A link keeps the two jaws of a log grapple in step. This pin joins it to one jaw.

Datum: the face of the first lever plate, where the pin goes in.
- Lever plates from 0 to 16 mm and from 70 to 86 mm, with 30 mm H7 holes.
- Between them sits the link's sleeve, 51.5 mm long, with a 20 mm long bronze bush for a 30 mm pin at each end.
- On the first face is a ring 10 mm high. Its window is 39.2 mm round with flats 33.2 mm apart. The pin must not turn in the plates or stand out of the ring.
- Room: 128 mm in front of the face to draw the pin out, 25 mm behind the second plate.

The link pushes with up to 95 kN when a jaw jams. The pin must come out with hand tools after years in mud. 200 a year.

Bending decides the material. Half of 95 kN passes from the middle of a plate to the middle of a bush, 19.25 mm away: 47.5 x 19.25 = 914 N m. On a 29.94 mm pin that is 347 MPa, close to the yield of plain structural steel. I use 42CrMo4, quenched and tempered, and turn and grind it.

The head sits in the ring: 38 mm round, 9 mm high, with two milled flats 32 mm apart that stop it turning. Under it a 3 mm wide relief lets the head sit flat on the plate.

Past the second plate the pin steps down to a 25 mm tail, 13 mm long. The tail leads the pin through holes and bushes that don't quite line up, and takes a 6 mm cross hole for a spring pin, which can be driven out with a punch. The whole pin is 108 mm long, so it clears the ring within the 128 mm of room.

With a plain head the pin couldn't be got out with hand tools once it has rusted in. The head lies inside the ring, where nothing grips it, and behind the tail only 25 - 13 = 12 mm are left, too little for a hammer and drift. So the head has an M12 tapped hole in its middle, 25 mm deep with 20 mm of thread, and kept full of grease. It ends level with the first plate's far side, short of the greatest bending. A stud, a sleeve that stands on the ring and a nut draw the pin. A 50 mm long sleeve fits the room and frees the pin from the second plate; a 32 mm spanner on the flats then twists it while it is pulled out of the first.

The head is also 1 mm lower than the ring. The cross hole's axis lies 3.8 mm past the second plate, which leaves the spring pin 3.8 - 3 = 0.8 mm of end play, and a 10 mm head could stand out of the ring by as much. At 9 mm it stays 0.2 mm inside.

The part in CadQuery (millimetres):

```python
"""Link pin."""

import cadquery as cq

THICK = 16
THIN = 10
EAR_Y = 91
CYLINDER_Y = 35
MID_EAR_Y = 2 * CYLINDER_Y - EAR_Y  # the first lever plate's face, measured from the grapple's middle
PIN_D = 29.94
PIN_CHAMFER = 1
PIN_HEAD_D, PIN_FLATS, PIN_RELIEF_D, PIN_RELIEF_W = 38, 32, 29.2, 3  # the head stops on the plate, and its flats clock it in the ring
PIN_HEAD_H = THIN - 1  # stays inside the ring, which is THIN high, when the pin takes up its end play
DRAW_D, DRAW_CORE, DRAW_THREAD_L, DRAW_DEEP = 12, 10.2, 20, 25  # M12 in the head, for a stud that draws the pin
TAIL_D, TAIL_L = 25, 13  # leads the pin in, and takes the spring pin
RING_D = 50
SPRING_PIN_D = 6  # ISO 8752, 6.7 across until it is driven in
COTTER_OUT = 3.8  # from the last plate to the spring pin's axis
LINK_PIN = MID_EAR_Y + EAR_Y + THICK


def turned(*outline):
    """Half a section, as (diameter, z), turned about z."""
    return (
        cq.Workplane("XZ")
        .polyline([(d / 2, z) for d, z in outline])
        .close()
        .revolve(360, (0, 0), (0, 1))
    )


def pin_head():
    flats = cq.Workplane("XY").rect(RING_D, PIN_FLATS).extrude(-PIN_HEAD_H)
    return cq.Workplane("XY").circle(PIN_HEAD_D / 2).extrude(-PIN_HEAD_H).intersect(flats)


def pin_tail(length):
    return [(TAIL_D - 2 * PIN_CHAMFER, length + TAIL_L), (TAIL_D, length + TAIL_L - PIN_CHAMFER), (TAIL_D, length + (PIN_D - TAIL_D) / 2), (PIN_D, length)]


length = LINK_PIN

spring_pin_hole = (
    cq.Workplane("YZ", origin=(0, 0, length + COTTER_OUT))
    .circle(SPRING_PIN_D / 2)
    .extrude(PIN_HEAD_D / 2, both=True)
)

result = (
    turned(
        (0, length + TAIL_L),
        *pin_tail(length),
        (PIN_D, PIN_RELIEF_W),
        (PIN_RELIEF_D, PIN_RELIEF_W),
        (PIN_RELIEF_D, 0),
        (0, 0),
    )
    .union(pin_head())
    .faces("<Z")
    .workplane(origin=(0, 0, 0))
    .cboreHole(DRAW_CORE, DRAW_D, DRAW_THREAD_L, DRAW_DEEP)
    .cut(spring_pin_hole)
)
```
